- Seals the cover of a motor controller on a drone's arm against rain and a rinsing hose.
- Datum: middle of the controller's seat, a flat aluminium face 156 × 80 mm.
- Cover: a flange of the same size with an upright wall whose inner face is about 3 mm in from the seal's outer edge. Feet 7 mm across at (±73, ±35) hold the flange 0.8 mm off the seat.
- Inside: a circuit board whose edge stays 4 mm in from the long and short sides.
- At one short end the flange is cut away over 37 mm. A rubber collar, 4 mm thick and 38 mm wide at its foot, stands on the seal there. The motor's lead boss, its underside 9 mm above the seat, presses it down; below the boss the free collar is 8.5 mm high.
- Heat: the controller loses 32 W in hover and 130 W at its peak. Seat and cover both have fins.
- 12,000 a year.

A flat seal between two flat faces can be cut from sheet on a steel-rule die, which is cheap to make and to change. Silicone takes the controller's heat. A heat-conducting grade also lets the cover's fins share the load with the seat.

The sheet is 1 mm thick. The feet stop the cover at 0.8 mm, so under the flange the squeeze is 20% whatever the screw torque. Under the collar it is not: collar and seal are 8.5 + 1 = 9.5 mm high in a gap of 9 mm, and share a squeeze of only 0.5 mm, about 5%. That is too little to trust against a hose. So the seal is bedded there in neutral-cure silicone sealant, with a 2 mm bead on each face along the collar's 38 mm: the lower one as the seal is laid, the upper one just before the collar comes down. Silicone sealant hardly sticks to EPDM, so the collar's designer is asked to mould the collar in silicone rubber instead. As long as it is of EPDM, the upper bead only fills the joint, and a hose may still drive water in there. The cover still lifts off freely, but whoever changes a motor must cut this joint and seal it afresh.

The ring follows the 156 × 80 mm outline and is 3 mm wide. That puts it under the cover's wall, where the flange is stiff, and leaves 1 mm to the board. Its corners are cut off at 45°, 15.5 mm along each side, and rounded. They pass inside the feet with about 0.4 mm to spare, so the screws stay outside the seal and need no sealing of their own.

The model, in FreeCAD:

```python
"""Controller gasket."""

import math
import FreeCAD as App
import Part
from FreeCAD import Vector

CRADLE_FROM = -236
CRADLE_TO = -80
CRADLE_W = 80
ESC = (CRADLE_TO - CRADLE_FROM, CRADLE_W)
ESC_CORNER = 15.5
ESC_GASKET_T = 1  # under the lead collar the squeeze is slight, and sealant on both faces closes the joint once the collar is of silicone
ESC_GASKET_W = 3


def outline(points, radius):
    """A polygon with rounded corners."""
    wire = Part.makePolygon([Vector(u, v, 0) for u, v in points + points[:1]])
    shape = Part.Face(wire).extrude(Vector(0, 0, ESC_GASKET_T))
    corners = [e for e in shape.Edges if abs(e.CenterOfMass.z - ESC_GASKET_T / 2) < 1e-6]
    return shape.makeFillet(radius, corners)


def mirrored(points):
    """A half outline with its mirror image across the second axis."""
    return points + [(-u, v) for u, v in points[::-1] if u]


def controller_outline(inset):
    x, y, corner = ESC[0] / 2 - inset, ESC[1] / 2 - inset, ESC_CORNER - inset * (2 - math.sqrt(2))
    return outline(mirrored([(x - corner, -y), (x, corner - y), (x, y - corner), (x - corner, y)]), 10 - inset)


gasket = controller_outline(0).cut(controller_outline(ESC_GASKET_W))

result = gasket
Part.show(result)
```
